- Sits under the end screw of a small motor's shaft and passes the screw's pull to a bearing.
- The bearing's inner ring has a 4 mm bore and is 5.6 mm outside; its outer ring begins at 6 mm and stands still.
- The shaft ends 0.5 mm inside that ring, so nothing supports the middle.
- Screw: M2, with a head 3.8 mm across.
- Load: up to 500 N from tightening, plus 14 N of thrust. It turns at 7,200 rpm.
- Damp air; 360 needed a year.

The screw's head is smaller than the bearing's bore, so without this piece it would slip inside the ring. The washer has to bridge the 4 mm hole and bear on a narrow rim.

Its outside is 5.4 mm: enough to cover most of the inner ring, yet inside that ring's 5.6 mm, so it cannot rub on the stationary one. The 2.1 mm bore keeps it central on the screw.

Thickness settles the rest. At 1 mm, shear round the head is 500 / (π × 3.8 × 1) = 42 MPa. Bending, which dishes a washer, is the harder test. The head presses at about 2.95 mm across and the ring pushes back at about 4.7 mm, a lever of 0.88 mm, so the washer must stand 500 × 0.88 / 2π = 70 N mm. Its section is 1.65 × 1 mm and 303 yields at about 240 MPa, so it gives way only at 240 × 1.65 × 1² / 4 = 99 N mm. A common 0.3 mm washer would see 140 MPa of shear and give way at 9 N mm: it would dish into the bore, losing the clamp. So it is turned and parted off from 303 stainless bar, which cuts freely and stands the damp.

CAD program (build123d, mm):

```python
"""Shaft washer."""

from functools import cache
from build123d import *

COLLAR_D = 5.4
CUT = Mode.SUBTRACT


def discs(d, points, plane):
    with BuildSketch(plane) as sketch:
        with Locations(*points):
            Circle(d / 2)
    return sketch.sketch


def pins(d, points, start, end, plane=Plane.XY, mode=Mode.ADD):
    """Round bosses square to a plane, between two distances from it."""
    extrude(discs(d, points, plane.offset(start)), amount=end - start, mode=mode)


def holes(d, points, start, end, plane=Plane.XY):
    pins(d, points, start, end, plane, CUT)


ORIGIN = [(0, 0)]
SHAFT_WASHER_T, SHAFT_WASHER_BORE = 1, 2.1


@cache
def make_shaft_washer():
    """Thick, since it bridges the lower bearing's bore"""
    with BuildPart() as washer:
        pins(COLLAR_D, ORIGIN, 0, SHAFT_WASHER_T)
        holes(SHAFT_WASHER_BORE, ORIGIN, 0, SHAFT_WASHER_T)
    return washer.part


result = make_shaft_washer()
```
